A guide that carries up to three leads past the brake of a servo motor to a socket at the rear. Heights are measured from the top of the stator's circuit board, radii from the shaft.

- Board: 1.6 mm thick, with two 1.8 mm holes, 36.2 mm out and 5.45 mm to each side of the guide's middle.
- Leads: up to 1.5 mm thick, arriving along the board from the shaft side. They leave at 3 mm pitch.
- Brake, from 5 to 45 mm up: a notch 13 mm wide with its floor at radius 31.5 mm.
- Bearing wall, from 45 to 51 mm: a window 12.4 mm wide, between radii 31.7 and 37.9 mm. It slides over the guide unseen during assembly.
- Socket: 9.8 × 4.4 × 12 mm, glued in, its mouth at 56.4 mm. A plug is pushed into it.
- Resin covers the lowest few millimetres.
- Flame-retardant; 24,000 a year.

Because brake and wall slide over it unseen, the guide has to stand stiffly in one place. It is moulded in flame-retardant PBT-GF30.

It is 11.8 mm wide and lies between radii 32 and 36.8 mm. That leaves 0.6 mm to each side of the brake's notch and 0.5 mm to its floor. The rear end is slightly narrowed to find the window.

All hollows open to the outer side. The leads are pressed in sideways, and the mould needs no slides. Three grooves at 3 mm pitch grip the thickest leads: they are 1.35 mm wide at the floor, and the draft widens them to 1.4 mm at the mouth. Grooves of 1.5 mm would leave even these leads loose, and a slack lead could bow out and aside and be cut by the brake. Leads thinner than 1.4 mm still need a drop of the socket's glue, halfway up the groove, which sets before the brake slides on. From 44.4 mm up the grooves open into a seat for the socket, 9.9 mm wide with a 0.9 mm floor. The guide ends at 54.4 mm, so the socket's last 2 mm stand free.

At the bottom two legs form an arch, 5.6 mm high, through which the leads come in. The feet are square, without the mould's draft: its 0.6° would lean the guide 0.57 mm toward the shaft at its top, more than the 0.5 mm to the notch's floor. A small peg under each leg is pressed into the board and holds the guide while the leads are laid. It measures 1.92 mm across its corners, which the 1.8 mm hole crushes, and its tip is bevelled to find the hole. The pegs stand 0.3 mm out beyond the legs, well below the brake.

The holes lie under the feet's outer ends, so only the inner 3.5 mm of each foot rests on the board, and 0.03 mm of unevenness there, such as a copper track under one edge, still leans the guide 0.47 mm at its top. The window's inner edge is 0.3 mm away. So a jig holds the rear end within 0.2 mm of its place until the resin sets. That leaves at least 0.3 mm to the notch's floor, and 0.1 mm to the window's inner edge and sides.

The part in CadQuery (millimetres):

```python
"""Lead duct. It lies out along +X from the shaft's axis, which is Z; z = 0 is the motor's mounting face, and the board's top is at z = 70.6. It stands on the board on two legs, between which the leads come in, and carries them past the brake to their socket."""

import math

import cadquery as cq

STACK_AT = 34
LAMINATIONS = 51
LAMINATION_T = 0.5
STACK = LAMINATIONS * LAMINATION_T
STACK_END = STACK_AT + STACK
FENCE_H = 9.5
BOARD_AT = STACK_END + FENCE_H
BOARD_T = 1.6
DUCT_IN, DUCT_OUT, DUCT_W, DUCT_WALL, DUCT_ARCH, DUCT_END, DUCT_DRAFT = 32, 36.8, 11.8, 0.9, 5.6, 125, 0.6
DUCT_PEG, DUCT_PEG_W = 1.2, 1.5  # 1.92 across the corners, which the board's 1.8 holes crush
DUCT_GROOVE = 1.35  # grips a lead of 1.5; thinner ones are glued
POLE_PITCH = 3
SOCKET_T = 4.4
SOCKET_LENGTH = 12
DUCT_SOCKET_R, DUCT_SOCKET_AT = DUCT_IN + DUCT_WALL + SOCKET_T / 2, 115
PHASE_WIRE = 1.5


def mirrored(half):
    """The corners of a whole outline from those of its +X half."""
    return [*half, *((-x, y) for x, y in reversed(half))]


def socket_width(poles):
    return poles * POLE_PITCH + 0.8


BOARD_TOP = BOARD_AT + BOARD_T
DUCT_PEGS = [(DUCT_OUT - DUCT_PEG / 2, side * (DUCT_W - DUCT_WALL) / 2) for side in (1, -1)]


def drafted(start, end, y, z, width, height):
    """A block with its low edge's middle at (y, z) and its nominal size at x = start, which widens by the draft towards x = end."""
    depth = abs(end - start)
    grow = 2 * depth * math.tan(math.radians(DUCT_DRAFT))
    way = 1 if start > end else -1
    plane = cq.Plane(origin=(end, y, z + height / 2), xDir=(0, way, 0), normal=(way, 0, 0))
    return cq.Workplane(plane).rect(width + grow, height + grow).extrude(depth, taper=DUCT_DRAFT)


def duct_hollows():
    """Three grooves that grip the thickest leads, and the socket's seat."""
    seat = DUCT_IN + DUCT_WALL
    hollows = drafted(seat, seat + 2 * SOCKET_T, 0, DUCT_SOCKET_AT, socket_width(3) + 0.1, 2 * SOCKET_LENGTH)
    groove = DUCT_SOCKET_R - PHASE_WIRE / 2
    for y in (-POLE_PITCH, 0, POLE_PITCH):
        hollows = hollows.union(
            drafted(groove, groove + SOCKET_T, y, BOARD_TOP, DUCT_GROOVE, DUCT_END - BOARD_TOP)
        )
    return hollows


half, inner, arch = DUCT_W / 2, DUCT_W / 2 - DUCT_WALL - 0.1, BOARD_TOP + DUCT_ARCH
foot = BOARD_TOP - 0.1  # a little too long, to be cut square
side = [(half, foot), (half, DUCT_END - 2), (half - 0.3, DUCT_END)]
duct = (
    cq.Workplane(cq.Plane(origin=(DUCT_OUT, 0, 0), xDir=(0, -1, 0), normal=(-1, 0, 0)))
    .polyline(mirrored(side))
    .close()
    .extrude(DUCT_OUT - DUCT_IN, taper=DUCT_DRAFT)
    .cut(drafted(DUCT_OUT, DUCT_IN, 0, foot, 2 * inner, arch - foot))
)

# feet without draft, on which the guide stands upright
duct = duct.cut(cq.Workplane("XY", origin=(DUCT_OUT, 0, BOARD_TOP)).rect(2 * DUCT_W, 2 * DUCT_W).extrude(-1))

pegs = (
    cq.Workplane("XY", origin=(0, 0, BOARD_TOP + 0.2))
    .pushPoints(DUCT_PEGS)
    .rect(DUCT_PEG, DUCT_PEG_W)
    .extrude(-BOARD_T)
    .faces("<Z")
    .edges("|X")
    .chamfer(0.2)  # the pegs' tips find their holes
)

result = duct.union(pegs).cut(duct_hollows())
```
